Inside a robot's wooden beam, an M4 bolt passes through two upright rails and clamps the tower's walls to their outsides. The rails are 6 mm thick and 22 mm high, stand 24 mm apart on a plywood base, and would bow inward as the bolt is tightened. This part stands between them and takes the squeeze, up to 300 N. The bolt's axis is 13 mm above the base. The beam has two such bolts, so two parts are needed a year.

The job is pure compression over a 24 mm gap. A block sawn from a pine batten does it, with the grain running along the bolt, the direction in which wood is stiffest and shrinks least. The block itself therefore hardly slackens the clamp. The two rails are pine too, but are squeezed across their grain: their 12 mm shrink by about 0.1 mm when the wood's moisture falls by 4 points, so the nut is tightened again after the first heating season.

The block is 24 mm long between the rails and as high as they are, 22 mm, so it supports them over their full height. Along the beam it measures 16 mm. That leaves 5.75 mm of wood each side of the 4.5 mm bolt hole and a bearing face of 16 × 22 − 16 = 336 mm². At 300 N the pressure is 0.9 MPa.

The hole sits 13 mm above the lower face, which is glued to the base so that the block cannot turn or drop while the bolt is pushed through.

CAD program (CadQuery, mm):

```python
"""Beam block. Its lower face is y = 0, y is up, and the bolt runs along z."""

import cadquery as cq

THICK_PLY = 6
CLEAR = {2: 2.4, 2.5: 2.9, 3: 3.4, 4: 4.5, 5: 5.5}  # clearance holes by thread
DECK_Z = 40
BEAM_W = 36
PILLAR_H = 42
BEAM_Z = DECK_Z + PILLAR_H
TROUGH_Z = BEAM_Z + THICK_PLY
RAIL_T, RAIL_H, BEAM_BLOCK_L = 6, 22, 16
TOWER_BOLT_Z = 101

spacer = (
    cq.Workplane("XY")
    .rect(BEAM_BLOCK_L, RAIL_H, centered=(True, False))
    .moveTo(0, TOWER_BOLT_Z - TROUGH_Z)
    .circle(CLEAR[4] / 2)
    .extrude(BEAM_W - 2 * RAIL_T)
)

result = spacer
```
